The hood is the roof of a pool robot, 20,000 a year, left in the sun. Datum: ground, mid-width, mid-length; forward is negative. It stands on the chassis at height 130, between tracks 300 mm apart. Screws enter the chassis from both sides at ±101.5 along, 139 high, and from the front at ±120 across, 120.8 high, where the chassis ends at -151.4.

A separate nose with the handle bolts to a plane leaning back 37 degrees through (-159, 145) and passes on 120 N of lift; fingers need room behind it. The nose's light has a lead with an 11 mm plug, which must pass through to the chassis. A 244 mm wide basket rises straight out from 27 mm rearward, under a lid that hinges at (-4, 219.5) and must stop at 120 degrees. The pump's outlet grille, 73.5 mm across, is centred at -28 and held by a screw through an ear 44 mm to either side. A 19 mm button and a 16 mm charging socket sit at -57, 92 mm either side. Trapped air must escape.

Sun and a double-curved shape with many bosses lead to one ASA moulding with 2.5 mm walls. The sides lean in 3.5 degrees, which serves as draft.

Grille, button and socket need a level seat, so the roof carries a flat island at height 240. Its openings, and the 254 mm wide one for the lid, are pierced by the mould from above. The nose's screw holes lie in the slanted front wall; made oval, they too form from above and need no slides. Only the chassis screws, which come from the side and front, do.

Behind the handle the wall dips into a pocket for the fingers. Two tabs reach down in front of the chassis for the front screws.

Inside are bosses for the hinge pivots, a stop for each lid arm, and two fins that guide the rising basket past the edge of the opening. Two 3 mm holes in the roof let the air out as the robot sinks. They don't reach the trough between the slanted front wall and the upright wall that carries the tabs. It is 290 mm long, 13.3 wide at its foot and 17.5 high; closed on top, it would keep about 34 ml of air, or 0.33 N of lift at the nose. So two more 3 mm holes pierce the slanted wall from above, at -155.7 along and ±60 across, and let this air into the nose, which has notches of its own to vent it. They pass just in front of the upright wall and open within 0.3 mm of the trough's top.

CAD program (CadQuery, mm):

```python
"""Hood."""

import math
import cadquery as cq

WALL, DRAFT, LEAST_DRAFT = 2.5, 1, 0.6
BOSS, PILOT, CLEAR = 7.4, 2.8, 3.9  # for 3.5 tapping screws
SMALL_BOSS = 6.4
SMALL_PILOT = 2.3
AXLE_Y, AXLE_Z = 101.5, 86
ACCESS_R = 53
DECKLINE = 130
TUB_LIP = -151.4
HOOD_SCREWS, HOOD_SCREW_SEAT = [(y, AXLE_Z + ACCESS_R) for y in (-AXLE_Y, AXLE_Y)], 146.6
FRONT_SCREW_X, FRONT_SCREW_Z = 120, 120.8
HOOD_HALF, LEAN, SHOULDER, CROWN = 147.5, 3.5, 14, 3.5
PROFILE = [(-181, 100), (-177.5, 126), (-169, 156), (-154, 187), (-136, 212), (-120, 227.5), (-104, 236), (-85, 238.5), (-55, 238.5),
           (-20, 236.5), (30, 228), (80, 210), (125, 182), (155, 151), (171, 130), (188, 100)]
NOSE_RAKE = 37
SEAM = cq.Plane(origin=(0, -159, 145), xDir=(1, 0, 0), normal=(0, -math.cos(math.radians(NOSE_RAKE)), math.sin(math.radians(NOSE_RAKE))))
GRIP_FLOOR = 208.6
GRIP_BACK = -70
GRIP_HALF = 54.3
NOSE_SCREWS = [(s * x, v) for s in (1, -1) for x, v in ((112, 15), (112, 75), (68, 94))]
DECK, DECK_R, PORT_X, PORT_Y, PORT_R = 240, 43, 92, -57, 16
PUMP_Y = -28
OUTLET_D = 74
GRILLE_EAR = 44
GRILLE_SEAT = DECK - 5.5
AIR_HOLE, AIR_HOLES = 3, [(s * 70, -38) for s in (1, -1)]  # they empty the roof of air as the robot sinks
TROUGH_HOLES = [(s * 60, -155.7) for s in (1, -1)]  # they let the air from the trough behind the slanted wall into the nose
SOCKET_THREAD = 16
BUTTON_THREAD = 19
LID_HALF = 127
LID_FRONT = 26
SILL = 146
HINGE_Y = -4
HINGE_Z = 219.5
ARM_X = 122
PIVOT_X = 112
PIVOT_SPAN = 20
PIVOT_T = 3
PLUG_D = 11
LAMP_AT = 22
LAMP_LEAD = 14
FAR = 400


def tan(degrees):
    return math.tan(math.radians(degrees))


def polar(r, degrees):
    return r * math.cos(math.radians(degrees)), r * math.sin(math.radians(degrees))


def both_sides(points):
    return [(s * x, y) for s in (1, -1) for x, y in points]


def cone(d, z0, z1, draft=DRAFT):
    """A round boss or hole along z: d across at z0, narrowing by the draft toward z1."""
    height = abs(z1 - z0)
    base, way = cq.Vector(0, 0, z0), cq.Vector(0, 0, z1 - z0)
    if not draft:
        return cq.Workplane(obj=cq.Solid.makeCylinder(d / 2, height, base, way))
    return cq.Workplane(obj=cq.Solid.makeCone(d / 2, d / 2 - height * tan(draft), height, base, way))


def pin(d, z0, z1):
    return cone(d, z0, z1, 0)


def pilot(mouth, bottom, d=PILOT):
    """The cored hole for a tapping screw."""
    return cone(d, mouth, bottom, LEAST_DRAFT)


def block(x0, x1, y0, y1, z0, z1, draft=0, r=0):
    """A pad, rib or pocket with corners r: these sizes at z0, narrowing by the draft toward z1."""
    def section(z, less):
        outline = cq.Sketch().rect(abs(x1 - x0) - 2 * less, abs(y1 - y0) - 2 * less)
        if r:
            outline = outline.vertices().fillet(r - less)
        return outline.moved(cq.Location(cq.Vector((x0 + x1) / 2, (y0 + y1) / 2, z)))
    return cq.Workplane("XY").placeSketch(section(z0, 0), section(z1, abs(z1 - z0) * tan(draft))).loft(ruled=True)


def between(*outlines):
    """A drafted body through (z, corners) outlines."""
    wires = [cq.Wire.makePolygon([cq.Vector(x, y, z) for x, y in corners], close=True) for z, corners in outlines]
    return cq.Workplane(obj=cq.Solid.makeLoft(wires, True))


def hood_wall(inset):
    """All that lies within the hood's leaning sides."""
    half = lambda z: HOOD_HALF - inset - (z - DECKLINE) * tan(LEAN)
    return cq.Workplane("XZ").polyline([(-half(95), 95), (half(95), 95), (half(270), 270), (-half(270), 270)]).close().extrude(FAR, both=True)


def skin_section(x, inset, steps=48):
    line = cq.Edge.makeSpline([cq.Vector(x, y, z) for y, z in PROFILE])
    points = [line.positionAt(k / steps) + line.tangentAt(k / steps).cross(cq.Vector(1, 0, 0)) * inset for k in range(steps + 1)]
    first, last = cq.Vector(x, points[0].y, 96), cq.Vector(x, points[-1].y, 96)
    return cq.Wire.assembleEdges([
        cq.Edge.makeSpline(points, parameters=[k / steps for k in range(steps + 1)]),
        cq.Edge.makeLine(points[-1], last),
        cq.Edge.makeLine(last, first),
        cq.Edge.makeLine(first, points[0]),
    ])


def skin(inset=0.0):
    """The outer body of nose, hood and lid, or what lies so far inside it."""
    body = cq.Solid.makeLoft([skin_section(x, inset + (CROWN if x else 0)) for x in (-155, 0, 155)])
    return (
        cq.Workplane(obj=body)
        .intersect(hood_wall(inset))
        .edges()
        .filter(lambda e: e.Length() > 420)
        .fillet(SHOULDER - inset)
    )


def behind_seam(w=0.0):
    return cq.Workplane(SEAM).workplane(offset=w).rect(2 * FAR, 2 * FAR).extrude(-FAR - w)


def above(z):
    return cq.Workplane("XY").workplane(offset=z).rect(2 * FAR, 2 * FAR).extrude(FAR - z)


def deck(inset):
    """The flat island on the roof that carries outlet, button and charging socket."""
    def outline(z, more):
        big, small = DECK_R - inset + more, PORT_R - inset + more
        lead, open_by = math.degrees(math.atan2(PORT_Y - PUMP_Y, PORT_X)), math.degrees(math.acos((DECK_R - PORT_R) / math.hypot(PORT_X, PORT_Y - PUMP_Y)))

        def at(s, port, a):
            x, y = polar(small if port else big, a)
            return s * (PORT_X * port + x), (PORT_Y if port else PUMP_Y) + y

        a = lead + open_by
        return (
            cq.Workplane("XY", origin=(0, 0, z))
            .moveTo(*at(-1, 0, a))
            .threePointArc(at(1, 0, 90), at(1, 0, a))
            .lineTo(*at(1, 1, a))
            .threePointArc(at(1, 1, 0), at(1, 1, -90))
            .lineTo(*at(-1, 1, -90))
            .threePointArc(at(-1, 1, 0), at(-1, 1, a))
            .close()
            .val()
        )
    return cq.Workplane(obj=cq.Solid.makeLoft([outline(222, 2), outline(DECK - inset, 0)], True))


def grip_pocket(more):
    """The hand's room behind the handle, or that and its wall."""
    rows = (GRIP_FLOOR - more, 49, GRIP_BACK), (225, GRIP_HALF - 0.4, GRIP_BACK + 0.7), (250, GRIP_HALF + 0.4, GRIP_BACK + 1.8)
    return between(*[(z, [(-half - more, -140), (half + more, -140), (half + more, back + more), (-half - more, back + more)]) for z, half, back in rows])


def lid_opening():
    return block(-LID_HALF, LID_HALF, LID_FRONT, 220, SILL, 260, 0, WALL)


def ear_recesses(more):
    """The pockets of the grille's ears, or those and their walls."""
    return [block(s * 28, s * (GRILLE_EAR + 5.4 + more), PUMP_Y - 5.4 - more, PUMP_Y + 5.4 + more, DECK, GRILLE_SEAT - more, DRAFT, 4 + more) for s in (1, -1)]


def hood_holes():
    """What the hood's cavity pierces from above."""
    through = lambda d, x, y: pin(d, DECK - WALL - 0.2, DECK + 1).translate((x, y, 0))
    holes = [cone(OUTLET_D, DECK + 1, GRILLE_SEAT - WALL - 0.2, LEAST_DRAFT).translate((0, PUMP_Y, 0)), through(SOCKET_THREAD + 0.3, PORT_X, PORT_Y), through(BUTTON_THREAD + 0.3, -PORT_X, PORT_Y)]
    holes += [through(AIR_HOLE, x, y) for x, y in AIR_HOLES]
    holes += [pin(AIR_HOLE, 142, 153).translate((x, y, 0)) for x, y in TROUGH_HOLES]
    for (x, v), wide, long, r in [(p, 4.1, 4.6, 1.6) for p in NOSE_SCREWS] + [((0, LAMP_AT + LAMP_LEAD), PLUG_D + 2, PLUG_D + 1, 3)]:  # oval in the slanted wall, so that they need no slides
        p = SEAM.toWorldCoords((x, v, -WALL / 2))
        holes.append(block(p.x - wide / 2, p.x + wide / 2, p.y - long / 2, p.y + long / 2, p.z + long + 1.4, p.z - long - 1.4, LEAST_DRAFT * (long > 5), r))
    return holes


def hood_side_hole(s, y, z):
    frame = cq.Workplane(cq.Plane(origin=(0, y, z), xDir=(0, s, 0), normal=(s, 0, 0)))
    head = frame.workplane(offset=HOOD_SCREW_SEAT).circle(3.6).extrude(150 - HOOD_SCREW_SEAT)
    return frame.workplane(offset=HOOD_SCREW_SEAT - 3).circle(CLEAR / 2).extrude(3).union(head)


def hood_tab_hole(x):
    return cq.Workplane("XZ", origin=(x, TUB_LIP + 0.5, FRONT_SCREW_Z)).circle(CLEAR / 2).extrude(4.5)


inside = skin(WALL / 2).intersect(behind_seam(-WALL / 2))

room = skin(WALL).intersect(behind_seam(-WALL)).union(deck(WALL)).cut(grip_pocket(WALL))

ribs = block(-150, 150, TUB_LIP - WALL - 0.25, TUB_LIP + 0.25, 160, DECKLINE, LEAST_DRAFT)
for x, y in both_sides([(PIVOT_X, HINGE_Y + way * PIVOT_SPAN / 2) for way in (1, -1)]):
    ribs = ribs.union(cone(SMALL_BOSS + 0.8, 240, HINGE_Z + PIVOT_T / 2).translate((x, y, 0)))
    ribs = ribs.cut(pilot(HINGE_Z, HINGE_Z + 11.5, SMALL_PILOT).translate((x, y, 0)))
for s in (1, -1):  # stops for the open lid, and fins that lead the rising basket past the opening's edge
    ribs = ribs.union(block(s * (ARM_X - 4), s * (ARM_X + 4), HINGE_Y + 24, HINGE_Y + 26.5, 240, HINGE_Z + 3, DRAFT))
    ribs = ribs.union(block(s * 85 - 1.2, s * 85 + 1.2, LID_FRONT - 10, LID_FRONT, 235, 192, LEAST_DRAFT))

hood = (
    skin()
    .intersect(behind_seam())
    .union(deck(0))
    .cut(grip_pocket(0))
    .cut(room)
    .union(ribs.intersect(inside))
    .intersect(above(DECKLINE))
)
for x in (-FRONT_SCREW_X, FRONT_SCREW_X):
    hood = hood.union(block(x - 11, x + 11, TUB_LIP - WALL + 0.07, TUB_LIP - 0.07, DECKLINE, FRONT_SCREW_Z - 8, LEAST_DRAFT))
    hood = hood.cut(hood_tab_hole(x))
for wall in ear_recesses(WALL):
    hood = hood.union(wall)
for recess in ear_recesses(0):
    hood = hood.cut(recess)
for x, y in both_sides([(GRILLE_EAR, PUMP_Y)]):
    hood = hood.union(cone(BOSS, GRILLE_SEAT, GRILLE_SEAT - 10).translate((x, y, 0)))
    hood = hood.cut(pilot(GRILLE_SEAT, GRILLE_SEAT - 8).translate((x, y, 0)))
for hole in [lid_opening(), *hood_holes(), *[hood_side_hole(s, y, z) for s in (1, -1) for y, z in HOOD_SCREWS]]:
    hood = hood.cut(hole)

result = hood
```
